Two identical supports hold the battery deck of a quadcopter above its floor, halfway along the body.

- Floor and deck are 20 mm apart, face to face, and both have a 3.2 mm hole on the support's axis.
- An M3 bolt enters from each end and reaches 4 mm in. Both are tightened to 0.8 N m.
- A video unit stands 3.3 mm behind the axis.
- The deck presses down with up to 14 N on each support.
- Outdoor use, with some rain.
- 3,000 a year; every gram counts.

The 14 N is nothing for a metal post; the bolts set the size. At 0.8 N m an M3 bolt pulls about 1,300 N and squeezes the plate against the end of the post. I take a round bar of 5 mm, which stays 0.8 mm clear of the video unit. With 0.2 mm edge breaks, the ring round the 3.2 mm hole has 8.6 mm², so it bears with about 155 MPa. 6061-T6 yields at about 275, so light, easily turned aluminium is enough.

A round post needs only turning, drilling and tapping, and it can't be fitted the wrong way round. Each end is threaded 6.5 mm deep, which leaves 2.5 mm spare beyond the bolt's tip, and drilled to 8 mm for the tap's lead. The wall round the thread is 1 mm. Anodising keeps off the weather.

CAD program (CadQuery, mm):

```python
"""Middle standoff."""

import cadquery as cq

STACK_H = 20
M3 = 3
M3_PITCH = 0.5
STANDOFF_D, STANDOFF_THREAD, STANDOFF_DRILLED, EDGE_BREAK = 5, 6.5, 8, 0.2


def blind_threads(length):
    """The tapped holes in both ends of a standoff."""
    core = (M3 - M3_PITCH) / 2
    section = [(0, 0), (M3 / 2, 0), (M3 / 2, STANDOFF_THREAD), (core, STANDOFF_THREAD), (core, STANDOFF_DRILLED), (0, STANDOFF_DRILLED + 0.6 * core)]
    return (
        cq.Workplane("XZ")
        .polyline([(r, length / 2 - depth) for r, depth in section])
        .close()
        .revolve(360, (0, 0, 0), (0, 1, 0))
        .mirror("XY", union=True)
    )


standoff = (
    cq.Workplane("XY")
    .circle(STANDOFF_D / 2)
    .extrude(STACK_H / 2, both=True)
    .edges("<Z or >Z")
    .chamfer(EDGE_BREAK)
    .cut(blind_threads(STACK_H))
)

result = standoff
```
